This link joins a robot's shoulder to its elbow, on parallel axes 408 mm apart. Depths are from the shoulder's output face, positive away from the shoulder; angles are from the direction shoulder to elbow, counterclockwise as seen from the shoulder.
- Outputs at 0 and −12 mm: 70 mm pilot, ten M5 threads on a 59 mm circle from 0°, a 5 mm dowel at 18° standing 4.5 mm out, a 32 mm wire flange in the centre.
- Round each, an 88 mm nose stays with the housing and ends 2.5 mm short of the face. Your rims end at −19 and −31 mm.
- Round covers, 108 and 86 mm across, seat at +43 and +27 mm, with three M3 screws on 98 and 76 mm circles from 90°.
- An M3 cable clip on the 59 mm circle, at −18° and 162°.
- The folded elbow sweeps up to −54 mm.

Peak torque is 200 N m at either end, and twist along the arm can come near that when the arm stands upright and the base joint turns. Wires run inside. 500 a year.

Bending, twist and wires inside call for a closed tube. I cast it hollow in A356, in sand, with 7 mm walls. The slim end, taken as an ellipse of 94 × 66 mm, has a section modulus of about 29,000 mm³, so 200 N m gives 7 MPa. That leaves the wall to casting and stiffness.

The tube tapers from 126 mm wide at the shoulder to about 95 at the elbow and ends in round hubs of 130 and 100 mm. In each hub an 8 mm web pilots on the output and takes its ten screws. The recess on the joint's side is 90 mm across and clears the nose by 1 mm all round.

The screws go in from the cover side. The openings are 80 and 69 mm. The smaller just passes the M5 heads, which reach 67.5 mm across their circle. They also let the core out and a hand's tools in. The back slopes down to each cover seat at 30°.

The model, in CadQuery:

```python
"""Upper arm. The origin lies on the shoulder's axis and z runs to the elbow; the shoulder's output face, depth 0, is at y = -99, and depths grow toward -y."""

import math
import cadquery as cq

UPPER_ARM = 408
EDGE_BREAK = 0.5  # on the rims of the castings' machined faces
CLEAR = {2: 2.4, 2.5: 2.9, 3: 3.4, 4: 4.5, 5: 5.5, 6: 6.6, 8: 9}
LARGE = dict(
    seam=10, nose=88, face=-29, lip_seal=(70, 78, 5),
    coupling=(59, 10),  # circles of screws and pins: diameter, count
    screw=5, web=8, coupling_pin=(5, 10), tube_flange=32)
LARGE["pin_out"] = LARGE["coupling_pin"][1] / 2 - 0.5  # how far the coupling's dowel stands out of the output flange
SHOULDER = dict(cross=LARGE, mouth=70)
ELBOW = dict(cross=LARGE, mouth=58)
UPPER_ROWS = [(0, 113, 60, 126, 10), (75, 118, 70, 115, 17), (204, 115, 72, 102, 19), (345, 107, 66, 94, 17), (UPPER_ARM, 99, 56, 96, 10)]
UPPER_WALL = 7
SCOOP = 30
SHOULDER_CAP = dict(r=54, hole=40)
ELBOW_CAP = dict(r=43, hole=34.5)
SHOULDER_HUB = dict(knee=SHOULDER, z=0, r=65, end=142, cap=SHOULDER_CAP, turn=90, clip=-18)
ELBOW_HUB = dict(knee=ELBOW, z=UPPER_ARM, r=50, end=126, cap=ELBOW_CAP, turn=90, clip=162)


def turned(z, points):
    """A turned piece on the cross axis at z; its half section is given as (r, distance toward -y) or (r, distance, radius)."""
    half = cq.Sketch().polygon([p[:2] for p in points + points[:1]])
    for r, y, radius in (p for p in points if len(p) == 3):
        half = half.vertices(cq.selectors.NearestToPointSelector((r, y, 0))).fillet(radius).reset()
    plane = cq.Plane(origin=(0, 0, z), xDir=(0, 0, -1), normal=(-1, 0, 0))
    return cq.Workplane(plane).placeSketch(half).revolve(360, (0, 0, 0), (0, 1, 0))


def section(z, offset, thick, wide, crown, wall=0):
    """A link's outline: a crowned back between two creases, and full flanks that close round the inner side."""
    t, w = thick / 2 - wall, wide / 2 - wall
    crease = crown - t - wall / 3
    side = [(0.9 * w, crease), (w, crease + 0.42 * (t - crease)), (0.83 * w, t - 0.19 * (t - crease))]
    flanks = [*side, (0, t), *((-x, y) for x, y in side[::-1])]
    return (
        cq.Workplane("XY", origin=(0, -offset, z))
        .spline(flanks, parameters=[0, 1, 2, 3.7, 5.4, 6.4, 7.4])
        .threePointArc((0, -t), side[0])
        .wire()
        .val()
    )


def limb(rows, wall=0):
    return cq.Workplane(obj=cq.Solid.makeLoft([section(*row, wall) for row in rows]))


def coupling_recess(hub):
    """The recess that takes a drive's nose and pilots on its output flange, and the face behind the web on which the screw heads bear."""
    d, mouth = hub["knee"]["cross"], hub["knee"]["mouth"]
    seam, face, nose = d["seam"], d["face"], d["nose"] / 2
    pilot, tube, spot = d["lip_seal"][0] / 2, d["tube_flange"] / 2, hub["cap"]["hole"] - 0.25
    back = face - d["web"]
    wall = [(0, -seam), (nose + 1.5, -seam), (nose + 1, -seam - 0.5), (nose + 1, face + 2),
            (pilot + 0.5, face + 2), (pilot, face + 1.5), (pilot, face),
            (tube + 1.5, face), (tube + 1.5, back), (spot, back), (spot, back - 3), (0, back - 3)]
    return turned(hub["z"], [(r, mouth - z) for r, z in wall])


def hub_skin(hub):
    r, end = hub["r"], hub["end"]
    face = hub["knee"]["mouth"] + hub["knee"]["cross"]["seam"]
    return turned(hub["z"], [(0, face), (r - EDGE_BREAK, face), (r, face + EDGE_BREAK), (r, end - 5, 8), (r - 7, end + 2), (0, end + 2)])


def scoop(hub, wall=0):
    r, z, rise = hub["cap"]["r"] + 2 + wall / 3, hub["end"] - wall, 50 * math.tan(math.radians(SCOOP))
    return turned(hub["z"], [(0, z), (r, z), (r + 50, z + rise), (0, z + rise)])


def link_room(rows, wall, hubs):
    """The cored hollow of a link, open to the covers."""
    room = limb(rows, wall)
    for hub in hubs:
        d = hub["knee"]["cross"]
        web, r = hub["knee"]["mouth"] - d["face"] + d["web"] + 1.5, hub["r"] - wall
        nose, hole, end = d["nose"] / 2, hub["cap"]["hole"] - 1.5, hub["end"]
        room = (
            room
            .cut(turned(hub["z"], [(0, 0), (nose + 8, 0), (nose + 6, web + 1, 5), (0, web + 1)]))
            .cut(scoop(hub, 9))
            .union(turned(hub["z"], [(0, web), (r, web, 4), (r, end - 8, 4), (hole, end - 8), (hole, end + 3), (0, end + 3)]))
        )
    return room


def cut_hub(body, hub):
    d, cap, z, end = hub["knee"]["cross"], hub["cap"], hub["z"], hub["end"]
    cover = cq.Workplane(cq.Plane(origin=(0, -end, z), xDir=(0, 0, -1), normal=(0, -1, 0)))
    flange = cq.Workplane(cq.Plane(origin=(0, d["face"] - hub["knee"]["mouth"], z), xDir=(0, 0, 1), normal=(0, 1, 0)))
    body = (
        body
        .cut(scoop(hub))
        .cut(turned(z, [(0, end - 10), (cap["hole"], end - 10), (cap["hole"], end), (0, end)]))
        .cut(coupling_recess(hub))
    )
    # the cover's M3 screws
    body = body.copyWorkplane(cover).polarArray(cap["r"] - 5, hub["turn"], 360, 3).hole(3, 9.5)
    # the coupling's screws, its dowel and the M3 clip hole
    diameter, count = d["coupling"]
    return (
        body.copyWorkplane(flange)
        .polarArray(diameter / 2, 0, 360, count).hole(CLEAR[d["screw"]], d["web"])
        .polarArray(diameter / 2, 180 / count, 360, 1).hole(d["coupling_pin"][0], d["pin_out"] + 1)
        .polarArray(diameter / 2, hub["clip"], 360, 1).hole(3, d["web"])
    )


arm = (
    limb(UPPER_ROWS)
    .union(hub_skin(SHOULDER_HUB))
    .union(hub_skin(ELBOW_HUB))
    .cut(link_room(UPPER_ROWS, UPPER_WALL, (SHOULDER_HUB, ELBOW_HUB)))
)
for hub in (SHOULDER_HUB, ELBOW_HUB):
    arm = cut_hub(arm, hub)

result = arm
```
